This cover closes the belly, nose and tail under a small indoor robot's gearbox. Ten a year.

Datum: floor under the front axle; x right, y rearward, z up, mm.
- Gearbox: four 7 mm legs, feet at z 13.5, x ±15, y −30.5 and 55, with 2.9 mm screws from below. Leg spacing varies by 0.4.
- Side plates occupy |x| over 36.1, y −38 to 66.
- Gears 26 across turn at z 26, y 0 and 56, |x| 30 to 35.
- A 41 × 77 battery tray, centred at y 12, drops through the belly. Its door has M3 screws at x 0, y −31 and 55.5.
- Floor sensors: heads 10.2 × 5.8 at x ±21.5, y −40 and 67; boards at z 17, screws at x ±12.
- Front panel: back at y −49; window 54 wide above z 25.5.
- Tower: rear inner face y 75.3; screws x ±9, z 44.5.
- Load: 12 N on a step edge. Belly at least 8 above the floor.

The hull carries no shaft, so it can be a thin cover. I print it in PA12 with 1.5 mm walls: ten a year would not repay a mould this size.

The belly lies at z 9, with a 10 mm radius along its lower edges. The flanks are left open for the side plates, and the floor is relieved by 27 mm circles round the gears.

Two sills, 9.6 mm wide and 2 mm high, cross the floor at the legs. The front legs stand in 7.5 mm round pockets and fix the position. The rear ones stand in lengthwise grooves over slotted holes, which absorb the 0.4 mm variation. Screw heads seat at z 11.5; being 2.4 mm high, they end at 9.1, just inside the belly.

The bay opening is 0.3 mm larger than the tray all round. Bosses beside it take threaded inserts for the door, which is opened whenever the cells are changed. Posts hold the sensor boards, and two pads at the tail take the tower's screws.

The part in CadQuery (millimetres):

```python
"""Hull. A cover under the gearbox, whose side plates close its flanks."""

import cadquery as cq

WHEEL_R = 26
AXLE_Z = WHEEL_R
WHEELBASE = 56
ARM_X = 44.5  # inner face of a front arm
REAR_OUT = 4  # the rear arms and their tip wheels stand this much further out
GAP = 0.3  # between printed pieces
ARM_MODULE = 1
SLEEVE_TEETH = 24
ARM_FACE = 5
SLEEVE_GEAR_X = 30
PIVOT_FLANGE_T = 1
END_PLAY = 0.1
PIVOT_BUSH_X = SLEEVE_GEAR_X + ARM_FACE + END_PLAY
HULL_HALF, HULL_NOSE, HULL_BOTTOM, HULL_CORNER, HULL_BILGE = 39, -49, 9, 11, 10
HULL_TAIL, HULL_TOP, HULL_WALL = 75, 48, 1.5
NOSE_WINDOW_HALF, NOSE_SILL = 27, 25.5
DOOR_SCREWS = [(0, -31), (0, 55.5)]
SHELL_SCREW_X = 9
SHELL_SCREW_Z = 44.5
SHELL_BOSS_L = 5
SILL_W, SILL_H, LEG_POCKET, LEG_FOOT_Z, FRAME_SCREW_Z = 9.6, 2, 0.8, 13.5, 11.5
LEG_PLAY, LEG_SLOT, LEG_MOUTH = 0.5, 0.6, 5  # room round the frame's legs and screw heads, travel of the rear screws, opening of the front pockets
EDGE_X, EDGE_Y, EDGE_Z, EDGE_SCREW = 21.5, {"front": -40, "rear": 67}, 17, 9.5  # stair-edge sensors
EDGE_HEAD = (10.2, 5.8, 7)
SIDE_X = PIVOT_BUSH_X + PIVOT_FLANGE_T  # inner face
SIDE_Y = (-38, 66)
HOLDER_L = 77
HOLDER_W = 41
HOLDER_Y = 12
LEG_X, LEG_Y, LEG_D = 15, (-30.5, 55), 7
FRONT_LEGS, REAR_LEGS = ([(x, y) for x in (-LEG_X, LEG_X)] for y in LEG_Y)
PAIRS = {"front": (0, 0, 1), "rear": (WHEELBASE, REAR_OUT, -1)}  # axle y, offset outward, side of the servo
SHELL_BACK_WALL = 1.6
TAIL_Y = HULL_TAIL + GAP + SHELL_BACK_WALL
ST2_9 = (2.9, 5.5, 2.4)
PILOT_2_2 = 1.7
CLEAR_3 = 3.4
BOSS_2_2 = 5
INSERT_D, INSERT_L = 4, 4
SIDES = {"left": -1, "right": 1}


def level(z):
    """A horizontal workplane at height z."""
    return cq.Workplane("XY", origin=(0, 0, z))


def flank(x, side=1):
    """A plane across the robot's width whose sketch coordinates are y and z."""
    return cq.Workplane("YZ", origin=(side * x, 0, 0))


def front(y):
    """A plane facing the viewer whose sketch coordinates are x and z."""
    return cq.Workplane("XZ", origin=(0, y, 0))


def discs(plane, centres, d):
    return plane.pushPoints(centres).circle(d / 2)


def patch(plane, u0, u1, v0, v1):
    return plane.center((u0 + u1) / 2, (v0 + v1) / 2).rect(abs(u1 - u0), abs(v1 - v0))


def tip_d(module, teeth):
    return module * (teeth + 2)


def hull_body(inset):
    return (
        patch(level(HULL_BOTTOM + inset), inset - HULL_HALF, HULL_HALF - inset, HULL_NOSE + inset, HULL_TAIL - inset)
        .extrude(HULL_TOP - HULL_BOTTOM)
        .edges("|Z")
        .fillet(HULL_CORNER - inset)
        .faces("<Z")
        .edges()
        .fillet(HULL_BILGE - inset)
    )


FLOOR_Z = HULL_BOTTOM + HULL_WALL
BAY = (-HOLDER_W / 2 - GAP, HOLDER_W / 2 + GAP, HOLDER_Y - HOLDER_L / 2 - GAP, HOLDER_Y + HOLDER_L / 2 + GAP)
EDGE_SENSORS = {f"{pair} {hand} edge": (side, y) for pair, y in EDGE_Y.items() for hand, side in SIDES.items()}
EDGE_POSTS = [(side * (EDGE_X - EDGE_SCREW), y) for side, y in EDGE_SENSORS.values()]
PIVOTS = [(y, AXLE_Z) for y, _, _ in PAIRS.values()]

hull = hull_body(0).cut(hull_body(HULL_WALL))
hull = hull.cut(patch(front(HULL_NOSE), -NOSE_WINDOW_HALF, NOSE_WINDOW_HALF, NOSE_SILL, HULL_TOP).extrude(-2 * HULL_WALL))
for side in SIDES.values():
    hull = hull.cut(patch(flank(SIDE_X - GAP, side), SIDE_Y[0] - GAP, SIDE_Y[1] + GAP, HULL_BOTTOM, HULL_TOP).extrude(side * HULL_HALF))
    hull = hull.cut(discs(flank(SLEEVE_GEAR_X, side), PIVOTS, tip_d(ARM_MODULE, SLEEVE_TEETH) + 1).extrude(side * (SIDE_X - GAP - SLEEVE_GEAR_X)))

pad_y, spots = TAIL_Y - SHELL_BACK_WALL, [(side * SHELL_SCREW_X, SHELL_SCREW_Z) for side in SIDES.values()]
hull = hull.union(discs(front(pad_y), spots, BOSS_2_2).extrude(SHELL_BOSS_L))  # the shell's screws clamp it on pads
hull = hull.cut(discs(front(pad_y), spots, PILOT_2_2).extrude(SHELL_BOSS_L))

for y in LEG_Y:  # it hangs on the frame's legs by two sills
    hull = hull.union(patch(level(FLOOR_Z), HULL_BILGE - HULL_HALF, HULL_HALF - HULL_BILGE, y - SILL_W / 2, y + SILL_W / 2).extrude(SILL_H))

# pads under the legs
pad_h = LEG_FOOT_Z + LEG_POCKET - FLOOR_Z
hull = hull.union(discs(level(FLOOR_Z), FRONT_LEGS, SILL_W).extrude(pad_h))
hull = hull.union(level(FLOOR_Z).pushPoints(REAR_LEGS).rect(SILL_W, SILL_W).extrude(pad_h))

# the front legs stand in pockets, the rear ones in grooves that take up the prints' scatter in length
hull = hull.cut(discs(level(LEG_FOOT_Z), FRONT_LEGS, LEG_D + LEG_PLAY).extrude(LEG_POCKET))
mouths = [(x, y + SILL_W / 4) for x, y in FRONT_LEGS]
hull = hull.cut(level(LEG_FOOT_Z).pushPoints(mouths).rect(LEG_MOUTH, SILL_W / 2).extrude(LEG_POCKET))  # open toward the battery bay, which leaves no wall there
hull = hull.cut(level(LEG_FOOT_Z).pushPoints(REAR_LEGS).rect(LEG_D + LEG_PLAY, SILL_W).extrude(LEG_POCKET))

hull = hull.union(discs(level(FLOOR_Z), DOOR_SCREWS, 2 * INSERT_D).extrude(INSERT_L))
hull = hull.union(discs(level(FLOOR_Z), EDGE_POSTS, BOSS_2_2).extrude(EDGE_Z - FLOOR_Z))
hull = hull.cut(discs(level(FLOOR_Z), EDGE_POSTS, PILOT_2_2).extrude(EDGE_Z))

# windows of the edge sensors
windows = [(side * EDGE_X, y) for side, y in EDGE_SENSORS.values()]
hull = hull.cut(level(0).pushPoints(windows).rect(EDGE_HEAD[0] + 2 * GAP, EDGE_HEAD[1] + 2 * GAP).extrude(EDGE_Z))
hull = hull.cut(patch(level(0), *BAY).extrude(EDGE_Z).edges("|Z").fillet(1))
hull = hull.cut(discs(level(0), DOOR_SCREWS, INSERT_D).extrude(FLOOR_Z + INSERT_L))

for d, top in ((CLEAR_3, LEG_FOOT_Z), (ST2_9[1] + LEG_PLAY, FRAME_SCREW_Z)):  # the frame screws, whose heads lie under the belly's skin
    hull = hull.cut(discs(level(0), FRONT_LEGS, d).extrude(top))
    hull = hull.cut(level(0).pushPoints(REAR_LEGS).slot2D(LEG_SLOT + d, d, 90).extrude(top))

hull = hull.cut(patch(level(HULL_TOP), -ARM_X, ARM_X, HULL_NOSE, HULL_TAIL).extrude(HULL_TOP))

result = hull
```
